- Locks an angle sensor's stator in its seat after it has been turned to electrical zero.
- Datum: the faces of three casting lugs, on the motor's axis, each with an M3 thread on a 47 mm circle, at 60°, 180° and 300°.
- Sensor: 37 mm outside diameter. Its flat end face runs from 14.5 to 18.5 mm radius and stands 0.22 to 0.58 mm above the lugs.
- It needs at least 100 N in all, and must not be tilted.
- With the screws loose, the sensor must still turn by hand.
- A plug stands at 220°, from 24.7 mm radius outward, almost level with the lugs.
- A shaft nut 15 mm across turns in the middle.
- Up to 4,000 a year, in a closed, dry chamber.

With the sensor's height varying by 0.36 mm, a rigid plate could not follow it. A flat spring ring bends instead. It is 0.8 mm thick, laser-cut from 301 spring strip and tumbled, and I expect at least 135 N at the lowest lift, to be tested.

The ring runs from 38 to 47 mm diameter, just outside the sensor. Three fingers, 10 mm wide, reach in to 15.5 mm radius and rest on 3 mm of the end face. They sit midway between the screws, so the ring flexes over its longest free lengths, and three even points do not tilt the sensor.

Round ears of 8.5 mm carry the M3 screws, with 3 mm radii into the ring. The ring itself ends at 23.5 mm radius, short of the plug, and the nearest ear is 40° away from it.

CAD program (build123d, mm):

```python
"""Resolver clamp. Drawn flat, as it is cut; the resolver lifts its fingers."""

import math
from build123d import *

CLEAR = {3: 3.4, 4: 4.5}
CLAMP_EAR_D = 8.5
PLATE_BLEND = 3
CLAMP_T = 0.8
CLAMP_BORE_D = 38
CLAMP_D = 47
CLAMP_PCD = 47
CLAMP_ANGLE = 60
FINGER_W = 10
FINGER_R = 15.5


def lugged_ring(d, pcd, lug_d, angle, blend):
    """A disc with three round lugs."""
    with BuildSketch() as sketch:
        Circle(d / 2)
        with PolarLocations(pcd / 2, 3, angle):
            Circle(lug_d / 2)
        fillet([v for v in sketch.vertices() if abs(math.hypot(v.X, v.Y) - d / 2) < 1e-4 and abs(v.Y) > 1e-4], blend)
    return sketch.sketch


with BuildPart() as part:
    with BuildSketch() as sketch:
        add(lugged_ring(CLAMP_D, CLAMP_PCD, CLAMP_EAR_D, CLAMP_ANGLE, PLATE_BLEND))
        Circle(CLAMP_BORE_D / 2, mode=Mode.SUBTRACT)
        with PolarLocations(FINGER_R, 3, CLAMP_ANGLE + 60):
            RectangleRounded(5, FINGER_W, 1, align=(Align.MIN, Align.CENTER))
        fillet([v for v in sketch.vertices() if abs(math.hypot(v.X, v.Y) - CLAMP_BORE_D / 2) < 1e-4 and abs(v.Y) > 1e-4], 0.8)
        with PolarLocations(CLAMP_PCD / 2, 3, CLAMP_ANGLE):
            Circle(CLEAR[3] / 2, mode=Mode.SUBTRACT)
    extrude(amount=CLAMP_T)

result = part.part
```
